- Carries one driven wheel of a field robot and turns with it. 80 a year.
- Positions are measured outboard from the tyre's middle.
- Wheel hub: bore 30 mm, from -14 to 22.5.
- Shaft seal: runs on 40 mm diameter, from 25 to 32.
- Two 6206 bearings (30 × 62 × 16): from 34 to 50 and from 72 to 88, with a spacer between their inner rings.
- Spacer from 88 to 96, then a belt pulley with a 30 mm bore, from 96 to 126.
- Hub and pulley each use an 8 × 7 × 25 mm parallel key. An M12 screw with a large washer clamps each end.
- Torque: 54 N m, peak 108 N m.
- Wheel load: 1,231 N upwards, with 580 N sideways at the ground, 200 mm below the axis.
- Mud and water reach the wheel side.

The stack of bought parts sets the diameters, so strength only needs checking. At the first bearing's centre, 42 mm from the tyre's middle, the moment is 1,231 × 0.042 + 580 × 0.2 = 168 N m. On a 30 mm shaft that gives 63 MPa. The peak torque of 108 N m adds 20 MPa of shear, which makes an equivalent stress of 73 MPa. C45 carries that without heat treatment.

The axle is turned from bar. An 11.5 mm long collar of 40 mm diameter serves as the seal's running surface and as the shoulder for both hub and first bearing. The bearing seat is 30.01 mm for a light press. The hub and pulley seats are 29.97 mm, so both slide on by hand.

The axle is 138 mm long and ends 1 mm inside the hub and the pulley. The washers therefore press on those parts and not on the shaft. Both keyways are 4 mm deep and face the same way. Each end is tapped M12, 24 mm deep. Zinc plating protects the steel, except on the collar and the bearing seat, which are masked: 8 µm of zinc would bring the seat to 30.026 mm, too tight for a light press, and would soon wear off under the seal.

A seal lip with mud on it soon grooves soft, turned steel. The collar alone is therefore induction-hardened to 55 HRC, then plunge-ground to 40 mm, Ra 0.2 to 0.8 µm, which leaves no spiral marks to carry water or grease past the lip. Hardening can warp the axle slightly, so the bearing seat is finished after it, and plating comes last.

The part in FreeCAD (millimetres):

```python
"""Axle. z runs outboard from its wheel end, which lies at -13 from the tyre's middle."""

import FreeCAD as App
import Part
from FreeCAD import Vector

EDGE = 0.5  # lead-in chamfer on turned and bored edges
AXLE_D, AXLE_AT, AXLE_KEYS = 30, -13, (5, 109.5)
KEY = (8, 7, 25)
KEY_DEPTH = 4
AXLE = [(29.97, 35.5), (40, 11.5), (AXLE_D + 0.01, 54), (29.97, 37)]  # k6 under the bearings; the collar is induction-hardened and plunge-ground for the seal
PITCH = {3: 0.5, 4: 0.7, 5: 0.8, 6: 1, 8: 1.25, 10: 1.5, 12: 1.75, 16: 2}
TAP_DRILL = {3: 2.5, 4: 3.3, 5: 4.2, 6: 5, 8: 6.8, 10: 8.5, 12: 10.2}
RUN_OUT = 3  # pitches drilled beyond a blind thread


def length(steps):
    return sum(step[1] for step in steps)


def contour(steps):
    """(diameter, z) along a stepped shaft, with a chamfer on each edge that stands out."""
    points, z = [], 0
    for k, (d, long) in enumerate(steps):
        stands = [not 0 <= j < len(steps) or d - steps[j][0] > 2 * EDGE for j in (k - 1, k + 1)]
        points += [(d - 2 * EDGE, z), (d, z + EDGE)] if stands[0] else [(d, z)]
        z += long
        points += [(d, z - EDGE), (d - 2 * EDGE, z)] if stands[1] else [(d, z)]
    return points


def half_section(steps):
    points = [Vector(d / 2, 0, z) for d, z in contour(steps) + [(0, length(steps)), (0, 0)]]
    return Part.Face(Part.makePolygon(points + points[:1]))


def keyway(z):
    """A round-ended slot along the shaft, centred at this height."""
    x, r = AXLE_D / 2 - KEY_DEPTH, KEY[0] / 2
    low, high = z - KEY[2] / 2 + r, z + KEY[2] / 2 - r
    a, b, c, d = Vector(x, -r, low), Vector(x, r, low), Vector(x, r, high), Vector(x, -r, high)
    outline = Part.Wire([
        Part.Arc(a, Vector(x, 0, low - r), b).toShape(),
        Part.LineSegment(b, c).toShape(),
        Part.Arc(c, Vector(x, 0, high + r), d).toShape(),
        Part.LineSegment(d, a).toShape(),
    ])
    return Part.Face(outline).extrude(Vector(KEY_DEPTH, 0, 0))


AXLE_L = length(AXLE)
AXLE_HOLES = [(Vector(0, 0, 0), Vector(0, 0, 1)), (Vector(0, 0, AXLE_L), Vector(0, 0, -1))]  # place, direction into the face
HOLE_D, HOLE_DEPTH = 12, 24

axle = half_section(AXLE).revolve(Vector(0, 0, 0), Vector(0, 0, 1), 360)
for at in AXLE_KEYS:
    axle = axle.cut(keyway(at - AXLE_AT))
for place, inward in AXLE_HOLES:
    axle = axle.cut(Part.makeCylinder(HOLE_D / 2, HOLE_DEPTH, place, inward))
    axle = axle.cut(Part.makeCylinder(TAP_DRILL[HOLE_D] / 2, HOLE_DEPTH + RUN_OUT * PITCH[HOLE_D], place, inward))

result = axle
Part.show(result)
```
